A hand-swung jib turns on top of a column. This part joins the jib's post to the turning spindle. Datum: the slew axis and the spindle's top face; the jib points forward.

- Spindle: flange 130 mm across, six M12 threads on a 93 circle, centring spigot of 50.
- Post: tube 120 x 100, welded on top, its centre 230 forward.
- Two gussets, 8 thick, stand on top, 50 to 58 each side of the middle.
- Worst moment: 2.3 kN m, tipping forward.
- Parking brake: a hand screw M12, 132 behind the axis, presses a pad on a fixed disc 24 below. The pad's sleeve is welded underneath.
- A sensor 98 forward, its face 12 below, needs a steel target at 2 mm when the jib points ahead.
- Quantity: 25 a year.

Post and spindle are 230 mm apart, so the part is a cantilever. I cut it from 25 mm S355 plate. At the weakest place ahead of the spindle's flange, beside the target's hole, 130 x 25 mm has 13.5 cm3. The plate alone would see 170 MPa from 2.3 kN m, and the gussets take much of that.

It is 140 wide, which gives the gussets a footing and a ledge outside them for the weld. The front end runs 12 mm past the post for the same reason. A 50.4 hole finds the spigot, and six 13.5 holes take the M12 screws, whose heads just clear the gussets.

Behind the axis the plate tapers to 44 mm at its end, and takes an M12 thread for the brake screw, 25 mm deep. The sensor's target is an M10 screw's head, 10 high, in a tapped hole 98 forward, which leaves the 2 mm.

CAD program (build123d, mm):

```python
"""Head foot."""

import math
from build123d import *

CLEAR = {3: 3.4, 4: 4.5, 5: 5.5, 6: 6.6, 8: 9, 10: 11, 12: 13.5, 16: 17.5}
SLEW_SENSOR_AT = (-98, 0)
SPINDLE_PCD = 93
SPINDLE_PILOT = 50
PAD_R = 132
HEAD_FOOT_T = 25
HEAD_POST_X = -230
HEAD_POST = (120, 100)
HEAD_FRONT = HEAD_POST_X - HEAD_POST[0] / 2
HEAD_HALF = HEAD_POST[1] / 2
CUT = Mode.SUBTRACT


def polar(r, degrees):
    return r * math.cos(math.radians(degrees)), r * math.sin(math.radians(degrees))


def circle_of(d, count, start=0):
    return [polar(d / 2, start + 360 * k / count) for k in range(count)]


def outline(*points):
    """A face through corners (u, v) or (u, v, radius)."""
    spots, runs = [Vector(*p[:2]) for p in points], []
    for k, p in enumerate(points):
        back, on = (spots[k - 1] - spots[k]).normalized(), (spots[(k + 1) % len(spots)] - spots[k]).normalized()
        r, half = p[2] if len(p) > 2 else 0, math.radians(back.get_angle(on)) / 2
        runs.append((spots[k] + back * r / math.tan(half), spots[k] + (back + on).normalized() * r * (1 / math.sin(half) - 1), spots[k] + on * r / math.tan(half)) if r else (spots[k],))
    edges = []
    for run, following in zip(runs, runs[1:] + runs[:1]):
        edges += [Edge.make_three_point_arc(*run)] if len(run) > 1 else []
        edges += [Edge.make_line(run[-1], following[0])] if (run[-1] - following[0]).length > 1e-6 else []
    face = Face(Wire(edges))
    return face if face.normal_at().Z > 0 else -face


def holes(d, *places):
    """Round holes in the open sketch."""
    with Locations(*places):
        Circle(d / 2, mode=CUT)


half = HEAD_HALF + 20
with BuildPart() as plate:
    with BuildSketch():
        add(outline((HEAD_FRONT - 12, -half, 8), (60, -half, 40), (PAD_R + 25, -22, 12), (PAD_R + 25, 22, 12), (60, half, 40), (HEAD_FRONT - 12, half, 8)))
        holes(SPINDLE_PILOT + 0.4, (0, 0))
        holes(CLEAR[12], *circle_of(SPINDLE_PCD, 6))
        holes(12, (PAD_R, 0))
        holes(10, SLEW_SENSOR_AT)
    extrude(amount=HEAD_FOOT_T)

result = plate.part
```
